- Joins the window flange to the side of an upright vacuum chamber. Users look through it at the experiment, past a pane 138 mm across.
- Datum: the chamber's axis. The shell is a 304L tube, 203 outside and 196 inside, with a 154.3 hole square to the axis.
- The flange is 304L, 22 thick, with a socket 154.3 across and 16 deep in its back, round a 150 hole. How far out it stands is open.
- Its M8 bolts project 9.4 behind it. Their 6.8 mm nuts must go in sideways, between flange and shell.
- Air presses the tube with 0.1 MPa, and pushes the window toward the shell with 2.2 kN.
- The inside must reach 1e-8 mbar after baking, so no gas may be trapped at the joints.
- 40 a year are needed.

Three things shape this tube: the view, the nuts behind the flange and a clean joint with a round shell.

It is 154 mm outside with a 2 mm wall, turned to size and then coped by milling. The 150 bore is wider than the 138 pane. By the endless-tube sum the wall buckles at 2.2 x 193,000 x (2/154)³ = 0.93 MPa, against 0.1. The window's thrust adds only 2170/(π x 152 x 2) = 2.3 MPa.

The flange face stands 155 mm from the chamber's axis. That puts its back 31.5 from the shell at the closest point, and 22 remain behind the bolt ends for a 6.8 nut.

The inner end is a saddle flush with the 196 bore, so the tube is 51 mm long at top and bottom and 88 at the sides. Flush edges let the joint be welded from the vacuum side, where no pocket of gas is left behind the weld.

The part in build123d (millimetres):

```python
"""Large tube. z = 0 is the flange's sealing face, with z outward and y up; the chamber's axis lies at z = -155."""

from collections import namedtuple
from build123d import *

CF = namedtuple("CF", "od thick holes hole circle bolt length recess knife gasket tube wall")
CF40 = CF(70, 12.7, 6, 6.7, 58.7, 6, 35, 48.3, 41.9, 39, 38, 1.5)
CF63 = CF(114, 17.5, 8, 8.4, 92.2, 8, 50, 82.5, 77.2, 63.7, 70, 2)
CF160 = CF(203, 22, 20, 8.4, 181, 8, 55, 171.4, 166.1, 152.5, 154, 2)
WELD_LIP = 6
SHELL_D = 203
SHELL_L = 300
SHELL_WALL = 3.5
SHELL_BORE = SHELL_D - 2 * SHELL_WALL
CENTRE_H = 144
SMALL_STEP = 106
REACH = 155
REAR_REACH = 151
TILT = 40
TILT_REACH = 206
Port = namedtuple("Port", "cf azimuth height tilt reach")
PORTS = {
    "window": Port(CF160, -45, CENTRE_H, 0, REACH),
    "rear": Port(CF160, 135, CENTRE_H, 0, REAR_REACH),
    "front": Port(CF63, -135, CENTRE_H, 0, REACH),
    "back": Port(CF63, 45, CENTRE_H, 0, REACH),
    "valve": Port(CF40, -135, CENTRE_H + SMALL_STEP, 0, REACH),
    "gauge": Port(CF40, -135, CENTRE_H - SMALL_STEP, 0, REACH),
    "tilted": Port(CF40, 45, CENTRE_H, TILT, TILT_REACH),
}


def tube_bore(cf):
    return cf.tube - 2 * cf.wall


port = PORTS["window"]

with BuildPart() as part:
    with BuildSketch(Plane.XY.offset(-WELD_LIP)):
        Circle(port.cf.tube / 2)
        Circle(tube_bore(port.cf) / 2, mode=Mode.SUBTRACT)
    extrude(amount=WELD_LIP - port.reach)
    with Locations((0, 0, -port.reach)):
        Cylinder(SHELL_BORE / 2, SHELL_L, rotation=(port.tilt - 90, 0, 0), mode=Mode.SUBTRACT)

result = part.part
```
